Close the bottom of a robot's base, where the electrics live. Cables will lie on this piece, 2 kg at most; the units themselves hang on panels elsewhere. Datum is the centre of the base. Two side rails, each 50 mm wide, carry it. Their outer faces are 780 mm apart and their tops are level. They have M5 threads at ±365 mm across and ±200 mm front to back. Legs and posts leave 610 mm clear front to back. The piece goes in last, slid in sideways between two legs with the panels already hanging, and a 2 mm panel lies against the front rail. Dry indoor air. We build 60 a year.

Only cables rest here, so a flat sheet is enough: 2 mm galvanised steel, laser-cut. Zinc spares it a coat of paint.

It measures 772 x 600 mm. The 600 mm leaves 5 mm at each side in the 610 mm gap between the legs, so it slides in and still clears the front panel by 3 mm. The 772 mm keeps its ends 4 mm inside the side rails' outer faces. Four 5.5 mm holes meet the M5 threads, and the corners have a 3 mm radius.

The free span between the rails is 680 mm. Resting loosely on them, the sheet would sag about 3 mm under its own 7.3 kg and about 1 mm more under the cables. Nothing below or above needs it flat, so I add no folds.

The model, in FreeCAD:

```python
"""Floor."""

import FreeCAD as App
import Part
from FreeCAD import Vector


def row(first, pitch, count):
    return [first + pitch * k for k in range(count)]


def spread(pitch, count):
    return row(-pitch * (count - 1) / 2, pitch, count)


def four(across, along):
    return [(u, v) for u in spread(across, 2) for v in spread(along, 2)]


CLEAR = {2.5: 2.9, 3: 3.4, 4: 4.5, 5: 5.5, 6: 6.6, 8: 9}
SHEET = 2
DECK_L = 780
TUBE = 50
TUBE_R = 4
FLOOR_W = 600  # floor of the base
FLOOR_SCREWS = four(DECK_L - TUBE, 400)


def drill(shape, points, d, depth):
    """Holes up through a sheet that lies on z = 0."""
    holes = [Part.makeCylinder(d / 2, depth, Vector(x, y, 0)) for x, y in points]
    return shape.cut(holes)


length = DECK_L - 2 * TUBE_R
floor = Part.makeBox(length, FLOOR_W, SHEET, Vector(-length / 2, -FLOOR_W / 2, 0))
corners = [e for e in floor.Edges if e.BoundBox.ZLength > SHEET / 2]
floor = floor.makeFillet(3, corners)
floor = drill(floor, FLOOR_SCREWS, CLEAR[5], SHEET)

result = floor
Part.show(result)
```
